Two carbon leaf springs of a prosthetic foot are bolted together under the arch. This nut goes in from below, and a clinic undoes it whenever the heel spring is changed. Each foot uses two, so 1,200 are needed a year.

With the underside of the lower spring as datum:

- The springs are 5.2 and 5.4 mm thick, 10.6 mm together, with an 8.5 mm hole through both.
- An M6 × 14 bolt comes from above, on a 1.6 mm washer.
- The bolt is tightened to 12 N m, about 10 kN.
- The nut must also keep the two springs in line.
- The underside's outer plies carry the bending and must not be cut into.
- Nothing may stand more than 4 mm below the datum.
- It must be held from below with an ordinary spanner.
- Salt and chlorinated water reach it.

Beside carbon in salt water, plated steel would soon rust, so I turn the nut from cold-drawn 316 bar, which is stronger than annealed.

The flange is 15 mm in diameter and lies flat on the sole, so no countersink cuts into the outer plies. Two milled flats, 12 mm apart, take a spanner. About 102 mm² still bears on the laminate, and 10 kN makes 98 MPa on average. The flange is 2.8 mm thick and coned to 2 mm at its rim, within the 4 mm allowed.

The barrel is 8.3 mm in diameter, 0.1 mm clear all round, and passes through the lower spring into the upper one to line them up. At 8.5 mm long it ends 2.1 mm below the top face, so the washer clamps the springs and never the barrel.

The thread runs right through. The bolt engages about 10 mm of it and stops 1 mm short of the flange's face.

Most of that thread is in the barrel, which therefore pulls on the flange with up to the full 10 kN. Between the 6 mm thread and its 8.3 mm outside it has 25.8 mm², so the tension can reach 387 MPa. Annealed 316 yields at about 205 MPa, and lightly drawn bar may not reach 387 MPa either. The bar must be ordered with a 0.2% proof stress of at least 500 MPa, which also leaves room for the twist of tightening.

The part in build123d (millimetres):

```python
"""T-nut."""

from build123d import *

REACH = 250  # longer than any piece
BOLT_D = 6
NUT_D, NUT_AF, NUT_T, NUT_CHAMFER = 15, 12, 2.8, 0.3
NUT_FACE_D, NUT_RIM = 9, 2  # each low flange bears on the sole's outermost ply, and a spanner holds its flats
BARREL_D = 8.3
BARREL_L = 8.5
ON_Z = (Align.CENTER, Align.CENTER, Align.MIN)
UNDER_Z = (Align.CENTER, Align.CENTER, Align.MAX)

with BuildPart() as nut:
    Cylinder(NUT_D / 2, NUT_T, align=UNDER_Z)
    Cylinder(BARREL_D / 2, BARREL_L, align=ON_Z)
    rims = nut.edges().filter_by(GeomType.CIRCLE).sort_by(Axis.Z)
    chamfer(rims[-1], NUT_CHAMFER)
    chamfer(nut.edges().sort_by(Axis.Z)[0], (NUT_D - NUT_FACE_D) / 2, NUT_T - NUT_RIM, reference=nut.faces().sort_by(Axis.Z)[0])
    Box(NUT_D + 1, NUT_AF, REACH, mode=Mode.INTERSECT)
    Hole(BOLT_D / 2)

result = nut.part
```
